Our valve's body runs at 80 C, while the actuator bolted on top of it holds electronics that must stay below 60 C. We need the piece between them. Take x and y from the shaft's axis and heights from the body's top face.

- Actuator base: flat underside at 7, reaching from y = -95 to 76.
- Bearing sleeve: 50 mm across, passes through on the axis and centres the base.
- Four M6 screws clamp base to body at (±31, -20) and (±31, 10).
- Compressed air, 4 to 7 bar, crosses at (18.0, 52.8) from a 4 mm hole in the base to a 3 mm hole in the body. The joint to the body needs a seal here; the base brings its own.
- Pump: a cylinder of 400 mm diameter about (275.7, 48.6) must stay free.
- Body: its top face is a pad that ends at x = -40, y = -30 and y = 70, with the corner between x = -40 and y = 70 cut at 45 degrees. The cover stands 1.2 mm outside the pad and rises to 6.

Volume is 400 a year.

The plate has to insulate and still bear four clamping screws, so it is G10 laminate, which is stiff and conducts only about 0.3 W/(m K). It touches over roughly 57 cm² and is 7 mm thick, so it passes 0.3 x 0.0057 / 0.007 = 0.24 W/K. With the base at its 60 C limit that is about 5 W.

The plate does not follow the whole base: it ends at y = -30, just beyond the screws, where the base runs on to -95. There, at x = -40, at y = 70 and along the cut corner it is flush with the body's pad, because further out it would hit the cover. Towards the pump the pad runs on, but less contact passes less heat, so the plate stops at x = 56. Its outline also stays more than 20 mm outside the pump's cylinder.

The sleeve's hole is 50.2 mm and the screw holes are 7 mm. Both are loose, because the sleeve already centres the base.

The air hole is 4 mm. Round it, the underside has a seat 10.2 mm across and 1.5 mm deep, which squeezes a 2 mm O-ring cord by a quarter.

Outline, holes and seat are milled from below in one clamping, then the top is faced to thickness.

The part in FreeCAD (millimetres):

```python
"""Heat break. The shaft's axis is at x = y = 0, and the body's top face at z = 120."""

import FreeCAD as App
import Part
from FreeCAD import Vector
from math import acos, atan2, cos, degrees, hypot, radians, sin


def polar(r, angle, about=(0, 0)):
    return about[0] + r * cos(radians(angle)), about[1] + r * sin(radians(angle))


def level(z, spots):
    return [Vector(x, y, z) for x, y in spots]


FACE = 120
PAD_CORNERS = [(12, 60, 10), (-30, 18, 10), (-30, -20, 10)]
BASE_LOW = 127
FRONT = -95
DRIVE_FRONT = [(-58, FRONT + 6, 6), (16, FRONT + 10, 10), (46, -52, 10), (26, 17, 30)]
FOOT_PLAN = [*PAD_CORNERS, (36, -20, 10), (51, -12, 5), DRIVE_FRONT[-1], (35, 65, 5)]
LONG_SCREWS = [(x, y) for x in (-31, 31) for y in (-20, 10)]
SLEEVE_D = 50
AIR_ANGLE = 20
AIR = App.Rotation(Vector(0, 0, 1), AIR_ANGLE)
WORK_Y = 43.5
AIR_DOWN = tuple(AIR.multVec(Vector(35, WORK_Y, 0)))[:2]


def wrap(plan):
    """Each circle of a plan as (centre, radius, the angle at which the outline meets it, the angle that it turns)."""
    normals = [degrees(atan2(b[1] - a[1], b[0] - a[0]) - acos((a[2] - b[2]) / hypot(b[0] - a[0], b[1] - a[1])))
               for a, b in zip(plan, plan[1:] + plan[:1])]
    return [((x, y), r, start, (end - start) % 360)
            for (x, y, r), start, end in zip(plan, normals[-1:] + normals, normals)]


def outline(plan, z):
    arcs = [level(z, [polar(r, start + turn * k / 2, centre) for k in range(3)])
            for centre, r, start, turn in wrap(plan)]
    edges = []
    for arc, after in zip(arcs, arcs[1:] + arcs[:1]):
        edges.append(Part.Arc(*arc).toShape())
        edges.append(Part.LineSegment(arc[2], after[0]).toShape())
    return Part.Face(Part.Wire(edges))


def prism(plan, low, high):
    return outline(plan, low).extrude(Vector(0, 0, high - low))


def holes(spots, d, depth):
    """Cylinders that go up from the face."""
    return [Part.makeCylinder(d / 2, depth, at) for at in level(FACE, spots)]


foot = prism(FOOT_PLAN, FACE, BASE_LOW)
foot = foot.cut([
    *holes([(0, 0)], SLEEVE_D + 0.2, BASE_LOW - FACE),
    *holes(LONG_SCREWS, 7, BASE_LOW - FACE),  # long screws
    *holes([AIR_DOWN], 4, BASE_LOW - FACE),  # air passage
    *holes([AIR_DOWN], 10.2, 1.5),  # air seal seat
])

result = foot.removeSplitter()
Part.show(result)
```
